At the closed end of a chip conveyor's trough the belt turns round a wheel, and this part keeps chips off it. The trough is 418 mm wide inside. Measured from the end wall's inner face, the open chip inlet stops at 760 mm. Six pads of 16 mm diameter, tapped M5, offer level seats 194 mm to each side of the centre line, at 237, 467 and 697 mm. A flange along the end wall, 60 mm deep, lies level with them and carries the sheet's end. Moving scraper bars pass 4.5 mm below the seats, and the chains run from 168 mm outward on each side. Chips heap up in the inlet next to it, and coolant rains on it and has to get back into the trough without wetting the chains more than needed. It comes off for service. Make 200 a year.

With moving bars 4.5 mm below, nothing may hang under the sheet, so all stiffening and edging points up. I use S235, 2 mm thick, laser-cut with one bend and painted.

The plate is 416 mm wide and 758 mm long, with 1 mm of play at the side walls and the end wall. At the inlet its edge turns up 58 mm. This holds back the heap of chips and stiffens the free edge.

That lip also dams the coolant, so 13 slots of 60 x 10 mm lie close behind it. They reach 125 mm to each side of the centre line, well inside the chains at 168 mm, and the coolant drops between them. Six 7 mm holes give the M5 screws 1 mm of play all round on pads that are welded in place.

The part in build123d (millimetres):

```python
"""Tail cover. Lies over the tail wheel; its upturned edge keeps chips in the open inlet, and what lands on it drains between the chains.
y runs toward the end wall, whose inner face is at TAIL_END - SHEET = 4337; z = 0 is the level of the pads' seats."""

import math
from build123d import *

SHEET = 3
HALF = 212  # half of the width outside
INSIDE = HALF - SHEET
TAIL_END = 4340
COVER_T = 2
COVER_HOLE = 7
TAIL_COVER_Y, TAIL_COVER_LIP = 3578, 58
TAIL_COVER_SCREWS = (3640, 3870, 4100)
COVER_DRAINS, COVER_DRAIN, COVER_DRAIN_PITCH, COVER_DRAIN_Y = 13, (60, 10), 20, TAIL_COVER_Y + 45  # behind the tail cover's lip
RAIL_W = 30
CUT = Mode.SUBTRACT
SIDES = (1, -1)  # near, far
X, Y, Z = Vector(1, 0, 0), Vector(0, 1, 0), Vector(0, 0, 1)


def outline(plane, points):
    """A closed sketch through (u, v) or (u, v, corner radius)."""
    corners = []
    for k, point in enumerate(points):
        before, at, after = (Vector(*points[i % len(points)][:2]) for i in (k - 1, k, k + 1))
        if len(point) == 2:
            corners.append([at])
            continue
        a, b = (before - at).normalized(), (after - at).normalized()
        half = math.acos(a.dot(b)) / 2
        reach, depth = point[2] / math.tan(half), point[2] / math.sin(half) - point[2]
        corners.append([at + a * reach, at + (a + b).normalized() * depth, at + b * reach])
    with BuildSketch(plane) as sketch:
        with BuildLine():
            for corner, following in zip(corners, corners[1:] + corners[:1]):
                if len(corner) == 3:
                    ThreePointArc(*corner)
                Line(corner[-1], following[0])
        make_face()
    return sketch.sketch


def folded(points, thickness):
    """The section of a folded sheet. The points run along one face, with the metal on their left; a third number is a bend's inside radius, else one thickness."""
    spots = [Vector(*p[:2]) for p in points]
    lefts = [Z.cross((b - a).normalized()) for a, b in zip(spots, spots[1:])]
    face, back = [], []
    for point, at, a, b in zip(points, spots, lefts[:1] + lefts, lefts + lefts[-1:]):
        across = at + (a + b) * (thickness / (1 + a.dot(b)))
        inner, turn = point[2] if len(point) > 2 else thickness, a.cross(b).Z
        radii = ((), ()) if abs(turn) < 1e-9 else ((inner + thickness,), (inner,))[::1 if turn > 0 else -1]
        face.append((at.X, at.Y, *radii[0]))
        back.append((across.X, across.Y, *radii[1]))
    return face + back[::-1]


def across(axis, at):
    """The sketch plane square to an axis: (y, z) across X, (x, z) across Y, (x, y) across Z."""
    return Plane.YZ.offset(at) if axis == X else Plane.XZ.offset(-at) if axis == Y else Plane.XY.offset(at)


def prism(axis, start, end, points, mode=Mode.ADD):
    """Extrudes an outline along an axis."""
    extrude(outline(across(axis, start), points), end - start, dir=axis, mode=mode)


def rounds(axis, start, end, diameter, places=((0, 0),), mode=Mode.ADD):
    """Extrudes circles along an axis."""
    with BuildSketch(across(axis, start)) as sketch:
        with Locations(*places):
            Circle(diameter / 2)
    extrude(sketch.sketch, end - start, dir=axis, mode=mode)


def holes(axis, start, end, diameter, places=((0, 0),)):
    rounds(axis, start, end, diameter, places, CUT)


def slots(axis, start, end, length, width, places, angle=0, mode=CUT):
    with BuildSketch(across(axis, start)) as sketch:
        with Locations(*places):
            SlotOverall(length, width, rotation=angle)
    extrude(sketch.sketch, end - start, dir=axis, mode=mode)


def row(count, pitch):
    """Evenly spaced places about zero."""
    return [pitch * (k - (count - 1) / 2) for k in range(count)]


with BuildPart() as cover:
    prism(X, 1 - INSIDE, INSIDE - 1, folded([(TAIL_COVER_Y, TAIL_COVER_LIP), (TAIL_COVER_Y, 0), (TAIL_END - SHEET - 1, 0)], COVER_T))
    holes(Z, 0, COVER_T, COVER_HOLE, [(side * (INSIDE - RAIL_W / 2), y) for side in SIDES for y in TAIL_COVER_SCREWS])
    slots(Z, 0, COVER_T, *COVER_DRAIN, [(x, COVER_DRAIN_Y) for x in row(COVER_DRAINS, COVER_DRAIN_PITCH)], 90)

result = cover.part
```
